Design the floor of a rack-mounted water chiller. It is also the drip pan: 3.2 l of leaked water, the tank's whole fill, must stay in it, below every opening. It rests on rails along both sides, under 43 kg.

Datum: x from the centre, to the right seen from behind; y from the case's rear face; z from the underside.
- Panels close round it at x ±215.08, y 1.21 and 545.79. Their 4.5 mm holes lie at z 19: sides y 60/272/508, rear x ±190, front x −190/−100/150/190.
- Feet with 5.5 mm holes: x −71.5/147.75 at y 428/464; x 144 at y 40/100; x −72/49 at y 77.4; x −195/−135 at y 490; x −4/109 at y 186; x 64 at y 458.
- Compressor: three 6.4 mm sleeves on radius 75 round (−132, 189), one toward +x.
- A stiffening beam is welded across, y 270 to 420.

1,500 a year.

Holding water decides the shape: a tray with a 26 mm rim, punched and folded from 1.52 mm galvanised steel, whose zinc stands the damp. Inside it measures 427 × 541.5 mm, so 3.2 l stands 3,200,000 / (427 × 541.5) = 13.8 mm deep, up to z 15.4. The lowest openings, the panels' screw holes, begin at z 17.

The front and rear rims also stiffen the floor across the rails. The four flanges stop 4 mm short of the corners, so that they fold freely; sealant fills these gaps.

The panels' M4 screws need thread. The sheet alone gives two turns, so each of the twelve holes has a collar 1.3 mm high, which makes 2.8 mm, or four turns.

Feet and compressor are held by studs pressed into 5 and 6 mm holes. The studs fill their holes and end flush below, so the floor stays closed and slides on its rails.

The model, in CadQuery:

```python
"""Base."""

import math

import cadquery as cq

SIDES = (1, -1)
WIDTH = 435
DEPTH = 547
T = 1.21
T_BASE = 1.52
BEND = 1.5
K_BASE = BEND + T_BASE
X_FRAME = WIDTH / 2 - 2 * T  # inner face of the side panels
Y_INSIDE = DEPTH - T
RIM = 26
COLLAR = 1.3
Z_BASE_SCREWS = 19
FIN, FIN_PITCH, FIN_COUNT, X_FINS = 0.15, 1.6, 137, -84  # the condenser's fins; a plate with two feet stands at each end of the pack
FIN_PACK = (FIN_COUNT - 1) * FIN_PITCH + FIN
X_PLATES = (X_FINS - T_BASE, X_FINS + FIN_PACK)
COMPRESSOR, Y_COLD = (-132, 189), 104  # the compressor's axis, and the y of the refrigerant valves, whose bracket stands on the floor
LAGGING = 8
X_EVAP = 77
EVAP_THICK = 45
X_BRACKET = X_EVAP + EVAP_THICK + LAGGING
CLIP_BAND = 0.6
CUSHION = 3
EXPANSION_D = 16
CLIP_WALL = CUSHION + CLIP_BAND
X_VALVE_BRACKET, Y_VALVE_BRACKET = (-59, 36), Y_COLD - EXPANSION_D / 2 - CLIP_WALL
X_TANK = -165
Y_STANDS = (322, 476)
LEAK_SENSOR = (40, 458)
Y_TRAY = 170
TRAY_POSTS = [(x, Y_TRAY + 4) for x in (-4, 109)]

SIDE_BASE = [(y, 0) for y in (60, 272, 508)]
REAR_BASE = [(x, 0) for x in (-190, 190)]
FRONT_BASE = [(x, 0) for x in (-190, -100, 150, 190)]
PLATE_FOOT = [(14, 428), (14, 464)]
PLATE_STUDS = [(x0 + x, y) for x0 in X_PLATES for x, y in PLATE_FOOT]
BRACKET_STUDS = [(X_BRACKET + 14, y) for y in (40, 100)]
VALVE_STUDS = [(x + 13 * s, Y_VALVE_BRACKET - 15) for x, s in zip(X_VALVE_BRACKET, (-1, 1))]
STAND_STUDS = [(X_TANK + 30 * s, Y_STANDS[1] + 14) for s in SIDES]
LEAK_STUD = (LEAK_SENSOR[0] + 24, LEAK_SENSOR[1])
FOOT_STUDS = [(x, y + 12) for x, y in TRAY_POSTS]
BASE_STUDS = PLATE_STUDS + BRACKET_STUDS + VALVE_STUDS + STAND_STUDS + [LEAK_STUD] + FOOT_STUDS


def flange(workplane, corner, inward, length):
    """A right-angle bend and its leg, along the sharp outer corner; inward is 1 or -1."""
    def at(u, v):
        return (corner + inward * u, v)

    outer = K_BASE - K_BASE * math.sqrt(0.5)
    inner = K_BASE - BEND * math.sqrt(0.5)
    return (
        workplane.moveTo(*at(K_BASE, 0))
        .threePointArc(at(outer, outer), at(0, K_BASE))
        .lineTo(*at(0, RIM))
        .lineTo(*at(T_BASE, RIM))
        .lineTo(*at(T_BASE, K_BASE))
        .threePointArc(at(inner, inner), at(K_BASE, T_BASE))
        .close()
        .extrude(length)
    )


def collars(body, plane, places):
    """Extruded M4 collars on the far face of a flange, whose outer face is the plane."""
    outside = cq.Workplane(plane)
    rings = outside.workplane(offset=T_BASE).pushPoints(places).circle((4 + T_BASE) / 2).extrude(COLLAR)
    holes = outside.pushPoints(places).circle(4 / 2).extrude(T_BASE + COLLAR + 1)
    return body.union(rings).cut(holes)


x, y0, y1 = X_FRAME - K_BASE, T + K_BASE, Y_INSIDE - K_BASE
base = cq.Workplane("XY").box(2 * x, y1 - y0, T_BASE, centered=(True, False, False)).translate((0, y0, 0))
for s in SIDES:
    base = base.union(flange(cq.Workplane("XZ", origin=(0, y1 - 1, 0)), s * X_FRAME, -s, y1 - y0 - 2))
for y, inward in ((T, 1), (Y_INSIDE, -1)):
    base = base.union(flange(cq.Workplane("YZ", origin=(1 - x, 0, 0)), y, inward, 2 * x - 2))

for s in SIDES:
    base = collars(base, cq.Plane((s * X_FRAME, 0, Z_BASE_SCREWS), (0, 1, 0), (-s, 0, 0)), SIDE_BASE)
base = collars(base, cq.Plane((0, T, Z_BASE_SCREWS), (1, 0, 0), (0, 1, 0)), REAR_BASE)
base = collars(base, cq.Plane((0, Y_INSIDE, Z_BASE_SCREWS), (1, 0, 0), (0, -1, 0)), FRONT_BASE)

stud_holes = cq.Workplane("XY").pushPoints(BASE_STUDS).circle(5 / 2).extrude(7, both=True)
compressor_holes = (
    cq.Workplane("XY", origin=(*COMPRESSOR, 0))
    .polarArray(75, 0, 360, 3)
    .circle(6 / 2)
    .extrude(7, both=True)
)

result = base.cut(stud_holes).cut(compressor_holes)
```
